- Covers and clamps a small fan that draws damp air up through a lid's window, and sends that air out to the rear.
- Datum: fan centre on the window's top face; x to the rear, z up.
- Fan: 25 x 25 x 7 mm. Four 2.2 mm self-tapping screws come up through window and fan at ±10, ending at z = 13.
- Lid frame: a step 3 mm high begins at x = 15; the lid ends at x = 26.
- Cable: 2.6 mm across, leaves the fan forwards at y = 5.5, z = 3.5 and runs back to a socket behind the unit. A pull on it must not reach the fan.
- A 12 mm finger must not reach the rotor from outside, and drips from above must not fall in.
- Air is warm and damp, up to 40 °C.
- 1,500 a year.

Clamp, duct and cable grip can be one piece, so the cowl is an ABS moulding with 2 mm side walls, parted along its rim.

Its plan is 43.5 x 30 mm. Four bosses come down to z = 7 to press the fan on the window; 1.85 mm pilots take 6 mm of each screw. A rim that landed on the window at z = 0, just as the bosses meet the fan, would leave a fan 0.2 mm under its 7 mm loose by that much. So the rim over the window stands clear at z = 0.4, and the screws clamp the fan alone. The roof is about 18 mm high at the front, clear of the screws' ends at 13. From there the roof climbs 17° to the rear and gives the air room to turn.

The roof is closed against drips. The rim steps over the lid frame and rises to z = 9 at the rear, which leaves an outlet 6 mm high above the frame. Two bars across the duct just above it leave gaps of about 7.5 mm. Both sizes keep a 12 mm finger out.

The cable leaves through a notch in the front wall and bends round to an arm on the side. A slot there, 2.3 mm wide, squeezes the 2.6 mm cable and takes the pull.

CAD program (CadQuery, mm):

```python
"""Fan cowl."""

from math import cos, radians, tan
import cadquery as cq

DRAFT, RIB_DRAFT = 1, 0.5


def lean(height, angle=DRAFT):
    return height * tan(radians(angle))


def grid(xs, ys):
    return [(x, y) for x in xs for y in ys]


def both(value, about=0):
    return about - value, about + value


LID_WALL = 3
WINDOW_W = 150
FAN_AT = (60, 73.5)
FAN_H = 7
FAN_SCREWS = grid(both(10), both(10))
COWL_FRONT, COWL_REAR, COWL_W, COWL_H, COWL_SLOPE, COWL_WALL, COWL_CAP = -15, 28.5, 30, 16, 17, 2, 2
FAN_CABLE_D, FAN_CABLE_Y, FAN_CABLE_Z = 2.6, 5.5, 3.5
CLIP_AT, CLIP_L, CLIP_W, CLIP_Z = (8, 19.5), 5, 2.3, 4.6  # strain relief on the cowl


def block(length, width, wide_z, narrow_z, radius=0, draft=DRAFT):
    """A drafted block, length along x, that has its full size at wide_z."""
    section = cq.Sketch().rect(length, width)
    if radius:
        section = section.vertices().fillet(radius).reset()
    part = cq.Workplane("XY").placeSketch(section).extrude(abs(narrow_z - wide_z), taper=draft)
    if narrow_z < wide_z:
        part = part.rotate((0, 0, 0), (1, 0, 0), 180)
    return part.translate((0, 0, wide_z))


def post(diameter, wide_z, narrow_z, draft=DRAFT):
    """A drafted boss or core pin."""
    return (
        cq.Workplane("XY", origin=(0, 0, wide_z))
        .circle(diameter / 2)
        .extrude(narrow_z - wide_z, taper=draft)
    )


def cowl_underside():
    """All that lies below the cowl's rim, which clears the window so that the bosses clamp the fan, rises over the frame and opens to the rear."""
    step = WINDOW_W / 2 - FAN_AT[0] - 0.6
    return (
        cq.Workplane("XZ", origin=(0, 100, 0))
        .polyline([(-100, -50), (100, -50), (100, 9), (COWL_REAR, 9), (step, LID_WALL + 0.4), (step - 1, 0.4), (-100, 0.4)])
        .close()
        .extrude(200)
    )


def cowl_body(inset=0, roof=0):
    x0, x1 = COWL_FRONT - 5, COWL_REAR + 5
    z0, z1 = (COWL_H + lean(x - COWL_FRONT, COWL_SLOPE) + roof / cos(radians(COWL_SLOPE)) for x in (x0, x1))
    below_roof = (
        cq.Workplane("XZ", origin=(0, COWL_W, 0))
        .polyline([(x0, -5), (x1, -5), (x1, z1), (x0, z0)])
        .close()
        .extrude(2 * COWL_W)
    )
    return (
        block(COWL_REAR - COWL_FRONT - 2 * inset, COWL_W - 2 * inset, 0, 40, 3 - inset, RIB_DRAFT)
        .translate(((COWL_FRONT + COWL_REAR) / 2, 0, 0))
        .intersect(below_roof)
    )


def cable_notch():
    return block(3 * COWL_WALL, FAN_CABLE_D + 0.6, 0, FAN_CABLE_Z + FAN_CABLE_D / 2 + 0.2).translate(
        (COWL_FRONT, FAN_CABLE_Y, 0)
    )


def clip_notch():
    height = CLIP_Z + FAN_CABLE_D / 2
    top = CLIP_W / 2 - lean(height, RIB_DRAFT)
    return (
        cq.Workplane("YZ", origin=(CLIP_AT[0] - CLIP_L / 2, CLIP_AT[1], 0))
        .polyline([(-CLIP_W / 2, 0), (CLIP_W / 2, 0), (top, height), (-top, height)])
        .close()
        .extrude(CLIP_L)
        .edges("|X")
        .edges(">Z")
        .fillet(CLIP_W / 2 - 0.1)
    )


cowl = (
    cowl_body(0.7, COWL_CAP)
    .faces(">Z")
    .edges()
    .fillet(1.2)
    .union(cowl_body())
    .union(block(CLIP_L, 9, 0, CLIP_Z + 3, draft=RIB_DRAFT).translate((CLIP_AT[0], CLIP_AT[1] - 1.5, 0)))
    .cut(cowl_body(COWL_WALL, -0.6))
)

envelope = cowl_body(0.5)
for y in both(4.5):  # bars across the outlet
    bar = block(13, 1.6, 35, 0, draft=RIB_DRAFT).translate((COWL_REAR - 7, y, 0))
    cowl = cowl.union(bar.intersect(envelope))
for x, y in FAN_SCREWS:  # bosses that clamp the fan
    boss = block(4.6 + 2 * (x < 0), 7.4, 30, FAN_H, 1.5, RIB_DRAFT).translate((x - (x < 0), y * 1.15, 0))
    pin = post(1.85, FAN_H, COWL_H + lean(x - COWL_FRONT, COWL_SLOPE) - 1, RIB_DRAFT).translate((x, y, 0))
    cowl = cowl.union(boss.intersect(envelope)).cut(pin)

result = cowl.cut(cowl_underside()).cut(cable_notch()).cut(clip_notch())
```
